- A live 6 mm contact pin stands in a tube, its front face 4 mm behind the tube's 13 mm mouth. This part keeps a 12 mm test finger off the copper when the plug is away.
- The pin's flat front face is 5.5 mm across. Measured from it, the pin has a 3.2 mm hole 6 mm deep, widened to 4.0 mm between 4.0 and 5.5 mm.
- When the plug goes on, the part passes ahead of the pin through spring fingers that close to 5.75 mm. It must not wear them.
- The plug's contact floor then lies 6.4 mm in front of the pin's face.
- It must stay in through repeated plugging, at −40 to 125 °C. Material class V-0.
- 100,000 a year, fitted by a push.

A finger that fits the mouth must meet plastic first, so the head stands 3 mm in front of the copper. That leaves 3.4 mm to the contact floor when the plug is home. At 5.5 mm across, the head passes the 5.75 mm fingers without spreading them, and its front edge is rounded.

It snaps into the pin's hole. Two arms, 2 mm wide with a 1.2 mm slit between them, end in barbs that catch 0.3 mm behind the hole's edge. On the way in each arm bends by a little more, since the barb's corners, 1 mm to either side of its middle, meet the round hole first: √(1.9² − 1²) − √(1.6² − 1²) = 0.37 mm. That is a strain of about 1.5 × 0.95 × 0.37 / 4.2² = 3.0%. Unfilled polyamide 6 takes that better than a glass-filled grade. The arms taper at their ends to start in the hole, and 0.2 mm of play lets the barbs drop fully into the groove. Injection moulding forms arms and head in one shot.

The model, in FreeCAD:

```python
"""Pin tip."""

import FreeCAD as App
import Part
from FreeCAD import Vector

TIP_D = 5.5
TIP_H = 3
PEG_D = 3.2
CATCH_D = 4
CATCH_FROM = 4
CATCH_W = 1.5


def turned(*points):
    """Revolves an outline of (radius, height) points about the Z axis."""
    outline = [Vector(x, 0, z) for x, z in points]
    face = Part.Face(Part.makePolygon(outline + outline[:1]))
    return face.revolve(Vector(0, 0, 0), Vector(0, 0, 1), 360)


r, peg, barb, catch = TIP_D / 2, PEG_D / 2 - 0.05, CATCH_D / 2 - 0.1, CATCH_FROM + 0.2
end = CATCH_FROM + CATCH_W
part = turned((0, -TIP_H), (r - 0.1, -TIP_H), (r, 0), (peg, 0), (peg, catch), (barb, catch), (barb, catch + 0.2), (peg - 0.25, end), (0, end))
part = part.makeFillet(0.5, [e for e in part.Edges if e.CenterOfMass.z < -TIP_H + 0.01])

# a slit and two flats leave a pair of barbed arms
slit = Part.makeBox(TIP_D, 1.2, end, Vector(-TIP_D / 2, -0.6, 0))
flats = [Part.makeBox(2, TIP_D, end, Vector(x, -TIP_D / 2, 0)) for x in (-3, 1)]
part = part.cut(slit.multiFuse(flats)).removeSplitter()

result = part
Part.show(result)
```
